Housing of a pneumatic gripper, 3,000 a year. Datum: centre of the rear face; X jaw travel, Y thickness, Z forward.

- Piston: 35 mm, moving between z 23.5 and 62; its rear buffer, 22 mm across, lands at z 21; a 13 mm boss reaches z 14.5.
- Rod cover: 37.9 mm across, z 63 to 68, inserted from the front; its plate takes M5 screws at x ±30.
- Lever pins: 6 × 40 mm along Y at x ±29.5, z 88.5; hubs 16.5 mm long. An M4 × 6 set screw under a rail locks each pin.
- Rails: 85 × 12 × 5 mm, undersides z 98.5, inner edges y ±7; M4 screws at x ±19 and ±38, y ±14. Lift: 1.5 kN at each jaw.
- Jaws: 20 mm thick, sliding on the rails between the cheeks, undersides z 95.
- Snap-on cap from z 65, inside 86.4 × 42 mm, catching from z 68.1.
- Ball: 6 mm, pressed in from behind at x 24.5, y 8.5 to plug the air duct.
- Host: M8 with 12 H8 seats, 33 mm apart at z 16.5 on both broad faces; two more behind.
- Two G1/8 ports on one side; 8-series switch slots, 5/7 mm.
- 8 bar; stroke within 0.1 s.

The switch slots run lengthwise, so they come with an extruded 6063-T6 section of 88 × 45 mm. The rest is milled and drilled, the bore honed, and the whole hard anodised.

The bore is blind from the front, with its floor at z 22.5, just ahead of the broad-face mounting holes. Its 5 mm walls see 0.8 × 35 / 10 = 2.8 MPa at 8 bar. The rear M8 holes stand 60 mm apart to pass beside it.

Air for the rod side runs through a 5.4 mm duct beside the bore into a shallow crescent under the cover. A 1.9 mm restrictor behind each port slows the stroke.

Ahead of the cylinder stand two cheeks with a 17 mm channel for the levers. The rails lie on flat seats against shoulders 2 mm high, which locate them without setting. The cover's 39.2 mm passage leaves only 0.9 mm of cheek beside it, and 0.5 mm at its lead-in. Barbs 0.8 mm high hold the cap.

The part in build123d (millimetres):

```python
"""Body."""

import math
from build123d import *

BODY_W, BODY_T, BODY_L = 88, 45, 65
EDGE = 0.5  # edge breaks
LEAD, THREAD_LEAD = 0.3, 0.1  # lead-ins of seats; countersinks beyond a thread's major diameter
DRILL_POINT = 140
SLOT_MOUTH = 5
SLOT_W, SLOT_DEPTH, SLOT_LIP, SLOT_R = 7, 6, 1.5, 0.4
MOUNT_PITCH, MOUNT_Z = 33, 16.5
MOUNT_D, MOUNT_CORE, SEAT_D, SEAT_DEPTH = 8, 6.8, 12, 2.6
MOUNT_SINK = MOUNT_D + 2 * THREAD_LEAD  # the seat's floor stays flat under the head of an ISO 4762 M6
MOUNT_THREAD = 16  # depth from each broad face
REAR_PITCH, REAR_THREAD, REAR_CORE = 60, 22, 26  # rear face, beside bore and cross holes: 16 of full thread
PORT_Y, CLOSE_PORT_Z, OPEN_PORT_Z = 11, 9, 25
PORT_D = 9.73
PORT_CORE = 8.8
PORT_THREAD, PORT_DEPTH = 8, 10.5
ORIFICE_D = 1.9  # a fixed restrictor behind each port: at 6 bar the jaws open in 72 ms and close in 83
DUCT_D, DUCT_X, DUCT_Y = 5.4, 24.5, 8.5  # duct from the rear port to the rod side
FEED_D, FEED_END, ORIFICE_END = 2.5, 15, 9  # drilling from the front port to its restrictor, and the x at which each ends
CLOSE_FEED, OPEN_FEED = (DUCT_Y, CLOSE_PORT_Z), (PORT_Y + 2.5, OPEN_PORT_Z - 1.5)  # y and z of the restrictors
BALL_SEAT = 5.95
BALL_SEAT_DEPTH = 5
POCKET_D, POCKET_OFFSET, POCKET_H = 30, 10.5, 1.5  # crescent from duct to bore
POCKET_ANGLE = math.degrees(math.atan2(DUCT_Y, DUCT_X))
BORE = 35
BORE_FLOOR, STOP_D, STOP_Z = 22.5, 23, 21  # blind bore with a step for the rear buffer
WELL_D, WELL_Z = 15, 13.5  # well for the piston's boss
FLANGE_SEAT, FLANGE_Z = 38, 63
POCKET_Z, DUCT_L = FLANGE_Z - 0.5, FLANGE_Z  # the crescent's edges lie outside the free piston seal
BORE_LEAD_L, BORE_LEAD_ANGLE = 2.6, 20  # cone that leads the piston seal in; its mouth is 0.7 wider than the free seal
BORE_MOUTH = BORE + 2 * BORE_LEAD_L * math.tan(math.radians(BORE_LEAD_ANGLE))
RING_LEAD, MOUTH_LEAD, RING_LEAD_ANGLE = 0.6, 0.4, 30  # cones that lead the flange's O-ring into its seat and into the passage
RING_LEAD_L, MOUTH_LEAD_L = (lead / math.tan(math.radians(RING_LEAD_ANGLE)) for lead in (RING_LEAD, MOUTH_LEAD))
PASSAGE_D = FLANGE_SEAT + 2 * RING_LEAD  # the passage runs on through the cheeks
RAIL_W = 12
RAIL_T = 5
RAIL_Y, RAIL_Z = 7, 98.5  # inner edge and underside
SHOULDER_Y = RAIL_Y + RAIL_W
BOLT_X = (-38, -19, 19, 38)
BOLT_Y = 14
BOLT_D = 4
BOLT_CORE = 3.3
BOLT_TAP = 13
BOLT_DRILL = 15
CHEEK_W, CHEEK_T, CHEEK_R = 85.2, 41, 1
CHEEK_TOP, SHOULDER_GAP = RAIL_Z + 2, 24  # the rails' shoulders, left out beside the passage
REGISTER_W, REGISTER_T, REGISTER_H = 86, 41.6, 5  # band that locates the cap's rim
CHANNEL, CHANNEL_Z = 17, 68  # between the cheeks, and its floor
FLANK_GAP, LEDGE_GAP = 0.3, 0.4  # room beside and under a jaw; it stands on the ledges until the rails lift it
PIN_D = 6
PIVOT_X = 29.5
PIVOT_Z = 88.5
PIN_SEAT = PIN_D + 0.03  # slip fit in both cheeks, once anodised
LOCK_TAP = 9.5
JAW_T = 20
JAW_Z = 95  # underside of the foot
TRACK, LEDGE_Z = JAW_T + 2 * FLANK_GAP, JAW_Z - LEDGE_GAP
BARB_L, BARB_H, BARB_Z = 60, 0.8, 3  # a barb on each side of the register
BARB_ANGLE, BARB_BACK_ANGLE = 30, 60  # its ramp, and its steep back, which holds the cap also when it is moist and warm
BARB_RAMP, BARB_BACK = (BARB_H / math.tan(math.radians(angle)) for angle in (BARB_ANGLE, BARB_BACK_ANGLE))
SCREW_X = 30
SCREW_D = 5
SCREW_CORE, SCREW_TAP, SCREW_DRILL = 4.2, 10, 12
SIDES = (1, -1)
UP = (Align.CENTER, Align.CENTER, Align.MIN)


def point_length(d):
    """Length of a drill's point."""
    return d / 2 / math.tan(math.radians(DRILL_POINT / 2))


def turned(profile):
    """A solid of revolution about Z from (radius, z) corners."""
    with BuildPart() as part:
        with BuildSketch(Plane.XZ) as half:
            Polygon(*profile, align=None)
        revolve(half.sketch, Axis.Z)
    return part.part


def stepped_hole(*steps, lead=LEAD, point=False):
    """The room of a hole that goes down from z = 0 in (diameter, depth) steps, with a lead-in at its mouth."""
    mouth = steps[0][0] / 2
    profile, top = [(0, 0), (mouth + lead, 0)] if lead else [(0, 0)], lead
    for d, depth in steps:
        profile += [(d / 2, -top), (d / 2, -depth)]
        top = depth
    return turned(profile + [(0, -top - point * point_length(steps[-1][0]))])


def countersink(d, depth=0):
    """The room of a 90 degree countersink whose mouth lies so deep under z = 0."""
    return turned([(0, -depth), (d / 2, -depth), (0, -depth - d / 2)])


def facing(x, y, z, way):
    """A plane at that point that looks out of the piece along way."""
    return Plane((x, y, z), z_dir=way)


def both_sides(corners):
    """The corners of one half of an outline, and those of its mirror image."""
    return corners + [(-u, v) for u, v in reversed(corners)]


def body_section():
    """The extruded section: a rectangle with a T-slot in each narrow side."""
    with BuildSketch() as section:
        Rectangle(BODY_W, BODY_T)
        with GridLocations(BODY_W - SLOT_LIP, 0, 2, 1):
            Rectangle(SLOT_LIP, SLOT_MOUTH, mode=Mode.SUBTRACT)
        with GridLocations(BODY_W - SLOT_DEPTH - SLOT_LIP, 0, 2, 1):
            Rectangle(SLOT_DEPTH - SLOT_LIP, SLOT_W, mode=Mode.SUBTRACT)
        fillet(section.vertices(), SLOT_R)
    return section.sketch


section = body_section()
mount = stepped_hole((SEAT_D, SEAT_DEPTH), (MOUNT_D, MOUNT_THREAD), (MOUNT_CORE, BODY_T / 2))
rear_mount = stepped_hole((SEAT_D, SEAT_DEPTH), (MOUNT_D, REAR_THREAD), (MOUNT_CORE, REAR_CORE), point=True)
mount_sink = countersink(MOUNT_SINK, SEAT_DEPTH)
port = stepped_hole((PORT_D, PORT_THREAD), (PORT_CORE, PORT_DEPTH), lead=THREAD_LEAD)
close_orifice = stepped_hole((ORIFICE_D, BODY_W / 2 - DUCT_X), lead=0, point=True)
open_orifice = stepped_hole((ORIFICE_D, BODY_W / 2 - ORIFICE_END), lead=0, point=True)
feed = stepped_hole((FEED_D, BODY_W / 2 - FEED_END), lead=0, point=True)
duct = stepped_hole((BALL_SEAT, BALL_SEAT_DEPTH), (DUCT_D, DUCT_L), point=True)
pin_seat = stepped_hole((PIN_SEAT, CHEEK_T))
bolt_hole = stepped_hole((BOLT_D, BOLT_TAP), (BOLT_CORE, BOLT_DRILL), lead=THREAD_LEAD, point=True)
lock_hole = stepped_hole((BOLT_D, LOCK_TAP), lead=THREAD_LEAD)
screw_hole = stepped_hole((SCREW_D, SCREW_TAP), (SCREW_CORE, SCREW_DRILL), lead=0, point=True)
cylinder = turned([
    (0, WELL_Z), (WELL_D / 2, WELL_Z), (WELL_D / 2, STOP_Z), (STOP_D / 2, STOP_Z), (STOP_D / 2, BORE_FLOOR), (BORE / 2, BORE_FLOOR),
    (BORE / 2, FLANGE_Z - BORE_LEAD_L), (BORE_MOUTH / 2, FLANGE_Z), (FLANGE_SEAT / 2, FLANGE_Z), (FLANGE_SEAT / 2, CHANNEL_Z - RING_LEAD_L),
    (PASSAGE_D / 2, CHANNEL_Z), (PASSAGE_D / 2, RAIL_Z - MOUTH_LEAD_L), (PASSAGE_D / 2 + MOUTH_LEAD, RAIL_Z), (0, RAIL_Z)])
with BuildPart() as body:
    # Cylinder block, with broken edges at the rear and along the seam
    Box(BODY_W, BODY_T, BODY_L, align=UP)
    ends = body.edges().group_by(Axis.Z)
    chamfer(ends[0] + ends[-1].filter_by(Axis.X), EDGE)
    # Register and cheeks; the sensor slots run the whole length
    for width, thickness, top in ((REGISTER_W, REGISTER_T, BODY_L + REGISTER_H), (CHEEK_W, CHEEK_T, CHEEK_TOP)):
        with BuildSketch(Plane.XY.offset(BODY_L)):
            RectangleRounded(width, thickness, CHEEK_R)
        extrude(amount=top - BODY_L)
    extrude(section, CHEEK_TOP, mode=Mode.INTERSECT)
    # Channel for the levers, ledges under the jaws, seats and shoulders of the rails
    steps = [(CHANNEL / 2, CHANNEL_Z), (CHANNEL / 2, LEDGE_Z), (TRACK / 2, LEDGE_Z), (TRACK / 2, RAIL_Z), (SHOULDER_Y, RAIL_Z),
             (SHOULDER_Y, CHEEK_TOP - LEAD), (SHOULDER_Y + LEAD, CHEEK_TOP)]
    with BuildSketch(Plane.YZ):
        Polygon(*both_sides(steps), align=None)
    extrude(amount=BODY_W / 2, both=True, mode=Mode.SUBTRACT)
    with Locations((0, 0, RAIL_Z)):
        Box(SHOULDER_GAP, BODY_T, RAIL_T, align=UP, mode=Mode.SUBTRACT)
    # Cylinder and air ways
    add(cylinder, mode=Mode.SUBTRACT)
    with Locations(Rot(0, 0, POCKET_ANGLE) * Pos(POCKET_OFFSET, 0, POCKET_Z)):
        Cylinder(POCKET_D / 2, POCKET_H, align=UP, mode=Mode.SUBTRACT)
    with Locations(facing(DUCT_X, DUCT_Y, 0, (0, 0, -1))):
        add(duct, mode=Mode.SUBTRACT)
    for z, place, drillings in ((CLOSE_PORT_Z, CLOSE_FEED, [close_orifice]), (OPEN_PORT_Z, OPEN_FEED, [feed, open_orifice])):
        with Locations(facing(BODY_W / 2, PORT_Y, z, (1, 0, 0))):
            add(port, mode=Mode.SUBTRACT)
        with Locations(facing(BODY_W / 2, *place, (1, 0, 0))):
            for drilling in drillings:
                add(drilling, mode=Mode.SUBTRACT)
    # Mounting holes in both broad faces and the rear face
    with Locations(*[facing(s * MOUNT_PITCH / 2, t * BODY_T / 2, MOUNT_Z, (0, t, 0)) for s in SIDES for t in SIDES]):
        add(mount, mode=Mode.SUBTRACT)
        add(mount_sink, mode=Mode.SUBTRACT)
    with Locations(*[facing(s * REAR_PITCH / 2, 0, 0, (0, 0, -1)) for s in SIDES]):
        add(rear_mount, mode=Mode.SUBTRACT)
        add(mount_sink, mode=Mode.SUBTRACT)
    # Seats of the pivot pins; threads for their set screws, the rails and the retainer
    with Locations(*[facing(s * PIVOT_X, CHEEK_T / 2, PIVOT_Z, (0, 1, 0)) for s in SIDES]):
        add(pin_seat, mode=Mode.SUBTRACT)
    with Locations(*[(s * PIVOT_X, s * BOLT_Y, RAIL_Z) for s in SIDES]):
        add(lock_hole, mode=Mode.SUBTRACT)
    with Locations(*[(x, t * BOLT_Y, RAIL_Z) for x in BOLT_X for t in SIDES]):
        add(bolt_hole, mode=Mode.SUBTRACT)
    with Locations(*[(s * SCREW_X, 0, CHANNEL_Z) for s in SIDES]):
        add(screw_hole, mode=Mode.SUBTRACT)
    # Barbs for the cap
    root, catch, front = REGISTER_T / 2, BODY_L + BARB_Z, BODY_L + REGISTER_H
    with BuildSketch(Plane.YZ):
        Polygon((root, catch), (root + BARB_H, catch + BARB_BACK), (root + BARB_H, front - BARB_RAMP), (root, front), align=None)
        mirror(about=Plane.YZ)
    extrude(amount=BARB_L / 2, both=True)

result = body.part
```
